- Two of these closed rings run round a toaster's waist. Each one separates two stacked outer pieces, hides the joint and shows as a bright metallic line.
- Datum: the oval on which the neighbours' outer faces stand. Ends radius 78 mm, centred 55 mm either side of the middle; sides radius 297.6 mm, tangent to them; 266 x 170 mm overall.
- Lower ring: base wall below and band wall above, both 2 mm thick. At the rear the base wall is open up to its rim for about 134 mm. The crumb tray's handle fills this gap to 1.8 mm below the rim, and slides out under the ring.
- Upper ring: the same band below, its face 0.26 mm inside the oval; above, a painted steel shell 0.6 mm thick.
- Four screws clamp the stack vertically.
- Inside, screw posts come within 4.4 mm of the oval.
- Kitchen air, damp cloths.
- 240,000 a year, one part for both places.

The ring has to carry a clamping load and look like metal, on a long closed oval. Moulded ABS with chrome plating does both from one tool.

A flat web, 2 mm thick, lies between the neighbours. It reaches 3 mm inside the oval, so it supports the full 2 mm walls and still clears the screw posts. Outside, a bead 5 mm high overlaps each joint by 1.5 mm, except at the crumb tray's handle, which it clears by 0.3 mm so that the tray can slide out. The bead starts 0.4 mm outside the oval, which leaves room for paint, plating and moulding error, and stands out 2.8 mm.

The bead's outer edges are rounded to 2.1 mm, because plating builds up on sharp edges. The section is the same above and below its middle plane. That lets the mould part there, and lets one ring serve in both places.

The part in FreeCAD (millimetres):

```python
"""Trim ring."""

import math
import FreeCAD as App
import Part
from FreeCAD import Vector

HALF_L, HALF_W, END_X = 133, 85, 55
END_R = HALF_L - END_X
SIDE_R = (END_X**2 + HALF_W**2 - END_R**2) / (2 * (HALF_W - END_R))
RING_H = 5
RING_OUT = 2.8
RING_IN = 3
RING_WEB = 2
RING_PLAY = 0.4
TANGENT = math.asin(END_X / (SIDE_R - END_R))


def oval(grow, z):
    """The oval of four arcs, grown outward, at height z."""
    r = END_R + grow
    x, y = END_X + r * math.sin(TANGENT), r * math.cos(TANGENT)
    points = [
        Vector(x, y, z),
        Vector(HALF_L + grow, 0, z),
        Vector(x, -y, z),
        Vector(0, -HALF_W - grow, z),
        Vector(-x, -y, z),
        Vector(-HALF_L - grow, 0, z),
        Vector(-x, y, z),
        Vector(0, HALF_W + grow, z),
        Vector(x, y, z),
    ]
    arcs = [Part.Arc(*points[i:i + 3]).toShape() for i in range(0, 8, 2)]
    return Part.Face(Part.Wire(arcs))


ring = oval(RING_OUT, -RING_H / 2).extrude(Vector(0, 0, RING_H))
rims = [e for e in ring.Edges if abs(e.Vertexes[0].Z - e.Vertexes[-1].Z) < 1e-6]
ring = ring.makeFillet(2.1, rims)

# the web that the stack clamps
ring = ring.cut(oval(RING_PLAY, RING_WEB / 2).extrude(Vector(0, 0, RING_H)))
ring = ring.cut(oval(RING_PLAY, -RING_WEB / 2 - RING_H).extrude(Vector(0, 0, RING_H)))

result = ring.cut(oval(-RING_IN, -RING_H).extrude(Vector(0, 0, 2 * RING_H)))
Part.show(result)
```
